- Keeps splashed milk out of four screw pockets in a robot's tool adapter.
- Datum: the adapter's axis.
- The adapter's top is flat, 62 mm across, with a 31.5 mm recess in the middle. Its pockets are 10.5 mm wide, on a 50 mm circle.
- A tool plate is screwed down over it. Its 31.46 mm boss goes through the middle, its rim is 57 mm across, and metal stops leave 0.7 mm between the two flat faces. Round the rim, the end face of the tool's cover lies in the same plane, from 57.3 to at least 62 mm across.
- The outer edge shows, and should end flush with the adapter.
- Renewed when the tool plate is taken off; wiped daily.
- 400 are needed each year.

The gap is fixed at 0.7 mm, so the sheet's thickness sets the seal's pressure. Closed-cell foam of 1 mm is squeezed by 30 %: enough to close on painted faces, and soft enough not to hold the plate off its seat.

One plain ring covers all four pockets and can't be laid in wrongly. Its bore of 32 mm passes the plate's boss freely, and its outside matches the adapter's 62 mm. Inside the pockets it has 3.75 mm of land, but outside only 0.75 mm. That narrow edge is the weak place, as only the cover presses on it, so the ring has to be laid in centrally.

A steel-rule die cuts it from sheet in one stroke and costs little at 400 a year.

The part in CadQuery (millimetres):

```python
"""Adapter gasket."""

import cadquery as cq

ISO_RECESS = 31.5
ADAPTER_D = 62
ADAPTER_GASKET = 1

bore = ISO_RECESS + 0.5
d = ADAPTER_D
height = ADAPTER_GASKET

result = cq.Workplane("XY").circle(d / 2).circle(bore / 2).extrude(height)
```
